- Seals the end of a ball guide: grease stays in, dust stays out, at up to 2 m/s.
- Datum: centre of the ball row; y away from the fixed raceway, z up.
- The raceway's groove fits a 5 mm ball, touching it at 45° either side. A slit in the groove's bottom, 2.1 mm high, runs to y −4.4.
- It lies against a plastic cap that spans y 0.5 to 16.6 and z ±9.8, under a steel plate of the same outline. The two are 1.7 mm apart.
- Two steel collars, 3.5 mm wide, pass through at y 8.75, z ±6.8.
- It must also press the cap onto the guide, since the screws bear only on the collars.
- A table lies above z 10.
- 1,600 a year.

Grease rules out natural rubber, so this is NBR. A 2 mm sheet in a 1.7 mm space is squeezed by 0.3 mm, and that squeeze holds the cap down.

The lip is round, with a radius of 2.7 mm about the ball centre. The groove's flanks lie 2.5 mm away at the contact points, so the lip presses in by 0.2 mm. A tab 2.1 mm high fills the slit behind the groove, which would otherwise let dust past.

The body repeats the cap's outline, 16.1 x 19.6 mm. Its holes are 3.5 mm and fit the collars without play.

Between each hole and the edge only 9.8 − 6.8 − 1.75 = 1.25 mm of rubber remains. That is too narrow for a steel-rule die, so the wiper is laser-cut. Its drag on the raceway is still to be measured.

The model, in build123d:

```python
"""Wiper. Steel collars pass through it and the cap, and take the screws' force to the guide; squeezed between steel plate and cap, it holds the cap down.

Here x is the brief's y plus 0.5 mm, y is the brief's z, and z counts from the cap through the thickness."""

from build123d import *

PROFILE_R = 0.5
BAR_IN = 1
ROW_Y = BAR_IN / 2
WIRE_SLIT = (3.9, 2.1)
CAP_W = 16.1
CAP_H = 19.6
WIPER_T = 2
COLLAR_D = 3.5
WIPER_R = 2.7
CAP_SCREW_Y = 9.25
CAP_SCREW_Z = 6.8
lip_r = WIPER_R
thickness = WIPER_T
hole_d = COLLAR_D
tab = WIRE_SLIT

with BuildPart() as plate:
    with BuildSketch():
        with Locations((BAR_IN, 0)):
            RectangleRounded(CAP_W, CAP_H, PROFILE_R, align=(Align.MIN, Align.CENTER))
        with Locations((ROW_Y, 0)):
            Circle(lip_r)
        if tab:
            Rectangle(*tab, align=(Align.MAX, Align.CENTER))
        with Locations(*[(CAP_SCREW_Y, s * CAP_SCREW_Z) for s in (-1, 1)]):
            Circle(hole_d / 2, mode=Mode.SUBTRACT)
    extrude(amount=thickness)

result = plate.part
```
